- Keeps chips and fingertips out of the centre of a three-jaw gripper, where the jaws meet their drive.
- Datum: top of the guide plate and the axis; jaws at 0, 120, 240°.
- Jaws: 27.5 wide, tops 5.5 up, sliding 6 mm underneath. Openings in their tops reach 19.1 from the axis when open and must stay covered.
- The drive between them rises to 5 up.
- Fingers are screwed to the jaws from 21.5 outwards; leave that free.
- M2.5 threads in the plate on Ø44 at 60, 180, 300°, for 10 mm cap screws (head Ø4.5 × 2.5).
- Room: 10 mm above the plate.
- No load but knocks; grease, 5 to 60 °C.
- 600 a year; one small, simple tool is allowed.

This is a thin shell with three windows, which would take a lot of milling. A two-plate mould without slides makes it in one shot, in acetal, which stands grease and knocks.

It is a disc of 51.2 mm, 7.4 high, with 1.5 mm walls. The roof's underside lies 5.9 up, 0.4 above the jaws and 0.9 above the raised drive. Three flats 20.7 from the axis cover the jaws' openings and stop short of the fingers. Under each flat the skirt is left out, so the jaw runs through a window with 0.4 mm at each side.

The screws sit in bosses between the jaws, tied to the skirt. Their heads sink 2.9 mm, 0.4 below the top. Walls that release from the mould have 1° of draft. The flats, where the mould halves shut on each other, have 3°.

The model, in CadQuery:

```python
"""Cover."""

from math import radians, tan
import cadquery as cq

JAW_ANGLES = (0, 120, 240)
GAP_ANGLES = tuple(a + 60 for a in JAW_ANGLES)
JAW_W = 27.5
COVER_D, COVER_H, COVER_FLAT_R, COVER_EDGE_R = 51.2, 7.4, 20.7, 0.7
COVER_SCREW_R, COVER_SEAT_D, COVER_SEAT_DEPTH = 22, 5, 2.9
BADGE = (3.5, 15, 0.15)  # a blank, sunk field
COVER_WALL, COVER_HOLE_D, COVER_ROOM, COVER_ROOT_R = 1.5, 2.9, 0.4, 0.4
BOSS_D, BOSS_FOOT_D, BOSS_FOOT_H, BOSS_TIE_W = 7, 5, 2.8, 4.6
DRAFT, SHUT_DRAFT = 1, 3


def turned(outline):
    """A solid of revolution about z from its (radius, z) corners."""
    return cq.Workplane("XZ").polyline(outline).close().revolve()


def at_screws(piece):
    """A copy of the piece at each screw, its x axis pointing outwards."""
    shape = piece.val()
    return (
        cq.Workplane("XY")
        .polarArray(COVER_SCREW_R, GAP_ANGLES[0], 360, len(GAP_ANGLES))
        .eachpoint(lambda loc: shape.moved(loc))
    )


def cover_outside():
    """The cover before it is hollowed: a disc with three flats."""
    radius, low, high = COVER_D / 2, -1, COVER_H + 1
    outside = turned([(0, 0), (radius, 0), (radius - COVER_H * tan(radians(DRAFT)), COVER_H), (0, COVER_H)])

    def flat_x(z):
        return COVER_FLAT_R - (z - COVER_H + COVER_WALL) * tan(radians(SHUT_DRAFT))

    beyond = (
        cq.Workplane("XZ")
        .polyline([(flat_x(low), low), (COVER_D, low), (COVER_D, high), (flat_x(high), high)])
        .close()
        .extrude(COVER_D, both=True)
    )
    for angle in JAW_ANGLES:
        outside = outside.cut(beyond.rotate((0, 0, 0), (0, 0, 1), angle))
    return outside.faces(">Z").edges().fillet(COVER_EDGE_R)


def cover_boss():
    """A screw boss: slim at its foot, wider round the head's seat, rounded into the roof and tied to the skirt."""
    height, foot, neck = COVER_H - COVER_WALL, BOSS_FOOT_D / 2, BOSS_D / 2
    lean, flare, tie = height * tan(radians(DRAFT)), neck + COVER_WALL, BOSS_TIE_W / 2
    section = (
        cq.Sketch()
        .polygon([(0, 0), (foot, 0), (foot + lean, BOSS_FOOT_H), (neck, BOSS_FOOT_H + neck - foot), (neck + lean, height),
                  (flare, height), (flare, COVER_H), (0, COVER_H), (0, 0)])
        .vertices(cq.selectors.NearestToPointSelector((neck + lean, height, 0)))
        .fillet(COVER_ROOT_R)
    )
    web = (
        cq.Workplane("YZ")
        .polyline([(-tie, 0), (tie, 0), (tie + lean, height), (-tie - lean, height)])
        .close()
        .extrude(foot)
    )
    return cq.Workplane("XZ").placeSketch(section).revolve().union(web)


def cover_hollow():
    """The room under the cover's roof: inside the skirt and over the jaws, less the screw bosses."""
    height = COVER_H - COVER_WALL
    lean, inside, half = height * tan(radians(DRAFT)), COVER_D / 2 - COVER_WALL, JAW_W / 2 + COVER_ROOM
    hollow = (
        turned([(0, 0), (inside, 0), (inside - lean, height), (0, height)])
        .edges(">Z")
        .fillet(COVER_ROOT_R)
    )
    window = (
        cq.Sketch()
        .polygon([(-half - lean, 0), (half + lean, 0), (half, height), (-half, height), (-half - lean, 0)])
        .vertices(">Y")
        .fillet(COVER_ROOT_R)
    )
    opening = cq.Workplane("YZ").placeSketch(window).extrude(COVER_D / 2)
    for angle in JAW_ANGLES:
        hollow = hollow.union(opening.rotate((0, 0, 0), (0, 0, 1), angle))
    return hollow.cut(at_screws(cover_boss()))


def cover_seat():
    """A screw's hole and seat, sunk from above."""
    seat_z, lean = COVER_H - COVER_SEAT_DEPTH, tan(radians(DRAFT))
    return turned([(0, 0), (COVER_HOLE_D / 2, 0), (COVER_HOLE_D / 2 + seat_z * lean, seat_z),
                   (COVER_SEAT_D / 2 - COVER_SEAT_DEPTH * lean, seat_z), (COVER_SEAT_D / 2, COVER_H), (0, COVER_H)])


badge = (
    cq.Workplane("XY")
    .box(*BADGE, centered=(True, True, False))
    .translate((0, 0, COVER_H - BADGE[2]))
    .rotate((0, 0, 0), (0, 0, 1), JAW_ANGLES[2])
)

result = cover_outside().cut(cover_hollow()).cut(at_screws(cover_seat())).cut(badge)
```
